An optical encoder in a servo motor needs its lamp held over the track of a turning glass disc, its circuit board supported, and dust kept off the disc. From the face of the housing below (z 0), which has 1.8 mm holes at (0, ±19.2), the 31 mm disc turns up to z 3.05 and the 41.6 mm board lies at z 9.4. The lamp hangs from the board at x -13: its can is 4.7 mm wide and ends at z 4.8, its lens at z 4, with a 5.4 mm flange down to z 8.5. A socket strip of 2.2 x 8 mm also hangs down at x -17.7, and three M2 screws pass on a 37.6 mm circle from 0°. The cover and its leads leave a circle of 45 mm; the yearly number is 100,000.

One ring can do all three jobs, moulded in glass-filled PBT in a plain two-plate mould.

It is 44 mm outside and 9.4 mm high, with walls of about 1.5 mm that enclose the disc. A rim 1 mm higher centres the board with 0.15 mm of play. Three 4.8 mm posts take the screws' clamping and stay 0.9 mm outside the disc.

An arm 1.6 mm thick reaches inward to a 6.6 mm boss with a 4.9 mm hole. The hole guides the lamp's can over 3.6 mm with 0.2 mm of play, so the beam stands within about 3° of square to the disc, however the soldered leads lean. The boss ends at z 4.6, 1.5 mm above the disc, and the arm's top at z 8.4, just below the lamp's flange. An opening of 2.7 x 8.5 mm lets the socket strip through.

Two tapered pegs at (0, ±19.2) set the ring on the housing.

The part in FreeCAD (millimetres):

```python
"""Lamp holder. The dust ring round the disc, with the lamp's seat and the rim that takes the encoder board.

The part's z = 0 is the housing's face. Names that end in _Z count from the motor's mounting face, from which the housing's face is 79.6 away.
"""

import math
import FreeCAD as App
import Part
from FreeCAD import Vector

REAR_BEARING, REAR_BEARING_Z = (10, 26, 8, 15.1), 66  # the motor's rear ball bearing, a 6000
REGISTER_D = 44
BEARING_NIP = 0.2  # from the face that the housing stands on to the end of that bearing
PLATE_Z = REAR_BEARING_Z + REAR_BEARING[2]
REGISTER_Z = PLATE_Z - BEARING_NIP
ENCODER_CIRCLE = 37.6
M2_CLEAR = 2.4
HOUSING_H = 5.8
POST_D = 5
HOLDER_D = 44
HOLDER_Z = REGISTER_Z + HOUSING_H
BOARD_Z = 89
BOARD_D = 41.6
RING_WALL, RING_LIP, DOWEL_D, DOWEL_H, DOWEL_AT = 1.6, 1, 1.6, 1.5, ((0, 19.2), (0, -19.2))
TRACK_R = 13
STACKER_R = 17.7
STRIP_SIZE = (2.2, 8, 4.3)
LAMP_D = 4.7
LAMP_BOSS = 6.6
LAMP_BOSS_Z = 84.2
UP = Vector(0, 0, 1)


def turned(point, angle):
    c, s = math.cos(math.radians(angle)), math.sin(math.radians(angle))
    return (point[0] * c - point[1] * s, point[0] * s + point[1] * c, *point[2:])


def circle_of(diameter, count, first=0):
    return [turned((diameter / 2, 0), first + 360 * k / count) for k in range(count)]


ENCODER_SCREWS = circle_of(ENCODER_CIRCLE, 3)


def draft(height, angle):
    return height * math.tan(math.radians(angle))


def posts(diameter, height, taper):
    """Screw posts, each tied to the wall."""
    x = ENCODER_CIRCLE / 2
    end = x + (REGISTER_D - ENCODER_CIRCLE) / 2 - 0.9
    profiles = []
    for z in (0, height):
        r = diameter / 2 + draft(z, taper)
        nose = Part.Arc(Vector(x, r, z), Vector(x - r, 0, z), Vector(x, -r, z)).toShape()
        sides = Part.makePolygon([Vector(x, -r, z), Vector(end, -r, z), Vector(end, r, z), Vector(x, r, z)])
        profiles.append(Part.Wire([nose] + sides.Edges))
    post = Part.makeLoft(profiles, True, True)
    return [post.rotated(Vector(0, 0, 0), UP, 120 * k) for k in range(3)]


HOLDER_H = BOARD_Z - HOLDER_Z
LAMP_ARM_Z = BOARD_Z - 2.6

arm, boss = LAMP_ARM_Z - HOLDER_Z, LAMP_BOSS_Z - HOLDER_Z
inside = HOLDER_D / 2 - RING_WALL

holder = Part.makeCone(HOLDER_D / 2 - draft(HOLDER_H, 1), HOLDER_D / 2, HOLDER_H)

# the cavity narrows upwards, round the posts and the dowels' bosses
cavity = Part.makeCone(inside, inside - draft(HOLDER_H, 0.75), HOLDER_H)
for post in posts(POST_D - 0.2, HOLDER_H, 0.75):
    cavity = cavity.cut(post)
for x, y in DOWEL_AT:
    r = DOWEL_D / 2 + 0.9
    dowel_boss = Part.makeCone(r, r + draft(HOLDER_H, 0.75), HOLDER_H, Vector(x, y, 0))
    # the cone's seam lies in the wall
    dowel_boss.rotate(Vector(x, y, 0), UP, math.degrees(math.atan2(y, x)))
    cavity = cavity.cut(dowel_boss)
holder = holder.cut(cavity)

top = Vector(0, 0, HOLDER_H)
lip = Part.makeCylinder(HOLDER_D / 2, RING_LIP, top).cut(Part.makeCylinder(BOARD_D / 2 + 0.15, RING_LIP, top))
holder = holder.fuse(lip).removeSplitter()

# the lamp's arm, with its round end and the slot for the strip
outline = Part.makePolygon([
    Vector(-TRACK_R, LAMP_BOSS / 2, arm),
    Vector(0.5 - inside, 7.5, arm),
    Vector(-inside - 0.8, 0, arm),
    Vector(0.5 - inside, -7.5, arm),
    Vector(-TRACK_R, -LAMP_BOSS / 2, arm),
])
round_end = Part.Arc(
    Vector(-TRACK_R, -LAMP_BOSS / 2, arm),
    Vector(-TRACK_R + LAMP_BOSS / 2, 0, arm),
    Vector(-TRACK_R, LAMP_BOSS / 2, arm),
).toShape()
lamp_arm = Part.Face(Part.Wire(outline.Edges + [round_end])).extrude(Vector(0, 0, RING_WALL))

slot_x, slot_y = STRIP_SIZE[0] + 0.5, STRIP_SIZE[1] + 0.5
slot = Part.makeBox(slot_x, slot_y, RING_WALL, Vector(-STACKER_R - slot_x / 2, -slot_y / 2, arm))
slot = slot.makeFillet(0.3, [e for e in slot.Edges if e.BoundBox.ZLength > RING_WALL / 2])
lamp_arm = lamp_arm.cut(slot)

lamp_boss = Part.makeCone(LAMP_BOSS / 2 - draft(arm - boss, 1), LAMP_BOSS / 2, arm - boss, Vector(-TRACK_R, 0, boss))
holder = holder.fuse(lamp_arm.fuse(lamp_boss)).removeSplitter()

holder = holder.cut(Part.makeCylinder(LAMP_D / 2 + 0.1, HOLDER_H, Vector(-TRACK_R, 0, 0)))
for x, y in ENCODER_SCREWS:
    holder = holder.cut(Part.makeCone(M2_CLEAR / 2 + 0.1, M2_CLEAR / 2 - 0.03, HOLDER_H, Vector(x, y, 0)))
for x, y in DOWEL_AT:
    holder = holder.fuse(Part.makeCone(DOWEL_D / 2 - 0.1, DOWEL_D / 2, DOWEL_H, Vector(x, y, -DOWEL_H)))

result = holder.removeSplitter()
Part.show(result)
```
